Please design the barrel that shoots 25 mm ice balls straight down. It hangs on a fixed air pipe that ends in a male thread M20 x 1.5, 13 mm long, below a flat shoulder. Take that shoulder as zero. A guard tube begins 142 mm below, and the operator feeds the ball up into the muzzle by hand through the space between, which needs 70 mm free.

The ball weighs 7.5 g and must leave at 23 m/s. Balls may be 5% small in diameter or 5% heavy. Until the shot the ball must hang in place, held by three bought M6 spring plungers, 10 mm long, whose pins stand out 1.5 mm. Air can reach 9 bar. Users change barrels by hand, with cold, wet fingers. 20 a year.

At 60 mm long the barrel leaves 82 mm for loading. It is turned from 6061 bar in two chuckings, and black anodising keeps it from corroding.

A ball 5% heavy is 25.4 mm across, so the bore is 25.7 mm. A ball 5% small is 23.75 mm; the three pins, evenly spaced, leave a circle of 25.7 - 3 = 22.7 mm and still catch it. They sit 39 mm below the shoulder. The M20 thread runs 20 mm deep, and where the bore begins it leaves a ledge. A nominal ball rests on the pins with its top 1 mm below that ledge, whose edge stops it 6 mm further up.

From there it has about 26 mm to run. Reaching 2 J takes 2 / (519 mm² x 26.5 mm) = 1.45 bar on average, well within the supply.

The outside is 39 mm: a good grip, and 6.65 mm of wall for the plungers' threads. Pressure stress is under 3 MPa. Above, a 28 mm neck saves weight.

The model, in OpenSCAD:

```openscad
// Barrel 25.

$fn = 96;

eps = 0.01;

LEAD_IN = 0.5;
NARROW_THREAD = 20;
NECK_D = 28;
BARREL_SHOULDER = 12;
BREECH = 20;
PLUNGER_D = 6;
PLUNGER_ANGLES = [90, 210, 330];

// The ball hangs on three plungers, that far below the breech.
ball = 25;
bore = 25.7;
bore_l = 40;
catch = 19;
outside = ball + 14;
length = BREECH + bore_l;

// Radial holes, each from its mouth inward.
module barrel_catches() {
    depth = (outside - bore) / 2 + 1;
    for (a = PLUNGER_ANGLES)
        rotate([0, 0, a])
            translate([outside / 2 - depth, 0, -BREECH - catch])
                rotate([0, 90, 0])
                    cylinder(d = PLUNGER_D, h = depth + eps);
}

// A bore with a lead-in.
module seat(d, depth) {
    rotate_extrude()
        polygon([
            [0, -eps], [d / 2 + LEAD_IN, -eps], [d / 2 + LEAD_IN, 0],
            [d / 2, LEAD_IN], [d / 2, depth], [0, depth]
        ]);
}

module blank() {
    neck = NECK_D / 2;
    r = outside / 2;
    rotate_extrude()
        polygon([
            [0, 0], [neck - LEAD_IN, 0], [neck, -LEAD_IN],
            [neck, -BARREL_SHOULDER], [r - 1, -BARREL_SHOULDER],
            [r, -BARREL_SHOULDER - 1], [r, 1 - length],
            [r - 1, -length], [0, -length]
        ]);
}

difference() {
    blank();
    translate([0, 0, -length])
        seat(bore, bore_l);
    translate([0, 0, -BREECH - eps])
        cylinder(d = NARROW_THREAD, h = BREECH + 2 * eps);
    barrel_catches();
}
```
